Three contacts are dropped into a large outlet from behind, and this part shuts them in. Measure from the centre of the outlet body's underside, depths going away from it.

- Body outline 37.6 x 30 mm. A fin 1.2 mm thick and 1.5 mm high runs lengthwise along its middle.
- Two body hooks, 9 mm wide, 13.3 mm either side of the middle; their barbs point inward 1.1 mm and catch at a depth of 9 mm.
- Contacts sit at (±6.5, -4) and (0, 4). Each has two upright walls, 0.8 mm thick, 2.4 mm either side of its centre, whose lower edges are level with the underside and must be supported there.
- One wall of each runs on as a solder tail, 5.6 x 0.8 mm, at (6.5, -6.4), (-6.5, -1.6) and (0, 6.4).
- A plug going in pushes each contact back with up to 20 N.
- Warm live metal; 60,000 a year.

Support is wanted only under the contacts' walls, and the fin needs room. So the plate, 1.5 mm thick, stands off by 1.5 mm on four lengthwise ribs, each 1.2 mm wide and right under a row of contact walls. The two inner ribs leave 2 mm between them, and the fin reaches down there to lengthen the surface path to earth.

Each tail passes a slot of 6 x 1.2 mm, 0.2 mm clear all round, so the back also steadies the tails while wires are soldered on.

The hooks catch deep behind the body. To meet them, two walls 12 mm long rise from the plate's rear to a depth of 8.8 mm, 0.2 mm short of the barbs. Notches in the plate's long edges let the hooks by and locate it lengthwise.

PC V0 stands the warmth. Ribs, slots and walls all draw one way, so a two-plate mould is enough.

The model, in OpenSCAD:

```openscad
// C19 back. The contacts' walls stand on the ribs, and each tail fills a slot.

$fn = 96;
eps = 0.01;

WALL = 1.5;
DRAFT = 0.6;
C19_GROOVE = [34.6, 27, 4, 0];
C19_DEEP = 20;
C19_POLES = [[6.5, -4], [-6.5, -4], [0, 4]];  // line, neutral, earth
HOOK_W = 9;
HOOK_L = 9;
BACK_RIM = 1.5;
BACK_PLAY = 0.2;
CATCH_L = 12;
C19_BACK_L = 37;
C19_CONTACT = [0.8, 5.6, 0.6, [[2.4, 6], [0.7, 14.1], [2.15, 16.7]]];

// The inside of an outlet's wall where its hooks begin.
function hook_y(groove, deep) = groove[1] / 2 - (deep + WALL) * tan(DRAFT);

// The side of a C19 pole on which its contact is folded.
function fold_side(x) = x > 0 ? 1 : -1;

// A wall that narrows upwards on all sides by the draft.
module catch(height) {
    inset = 2 * height * tan(DRAFT);
    linear_extrude(height, scale = [1 - inset / CATCH_L, 1 - inset / WALL])
        square([CATCH_L, WALL], center = true);
}

// Closes an outlet from behind; ribs run along it, gap high. z = 0 is the body's underside.
module make_back(length, hook, gap, ribs, slots, slot_l, width) {
    edge = hook - BACK_PLAY;
    notch_w = HOOK_W + 2 * BACK_PLAY;

    difference() {
        union() {
            translate([0, 0, -gap - WALL])
                linear_extrude(WALL)
                    difference() {
                        offset(r = 1) offset(delta = -1)
                            square([length, 2 * (edge + BACK_RIM)], center = true);
                        for (m = [0, 1])
                            mirror([0, m])
                                translate([-notch_w / 2, edge])
                                    square([notch_w, BACK_RIM + eps]);
                    }
            for (p = ribs)
                translate([p[0] - length / 2, p[1] - width / 2, -gap - eps])
                    cube([length, width, gap + eps]);
        }
        // tails
        for (p = slots)
            translate([p[0] - slot_l / 2, p[1] - width / 2, -gap - WALL - eps])
                cube([slot_l, width, gap + WALL + 2 * eps]);
    }

    // the hooks catch on these walls
    for (side = [-1, 1])
        translate([0, side * (edge - WALL / 2), -gap - WALL])
            mirror([0, 0, 1])
                catch(HOOK_L - BACK_PLAY - gap - WALL);
}

strip = C19_CONTACT[0];
leaf = C19_CONTACT[1];
wall = C19_CONTACT[3][0][0];
width = strip + 2 * BACK_PLAY;
ribs = [for (i = [1, 2], side = [-1, 1]) [0, C19_POLES[i][1] + side * wall]];
slots = [for (p = C19_POLES) [p[0], p[1] - fold_side(p[0]) * wall]];

make_back(C19_BACK_L, hook_y(C19_GROOVE, C19_DEEP), WALL, ribs, slots, leaf + 2 * BACK_PLAY, width);
```
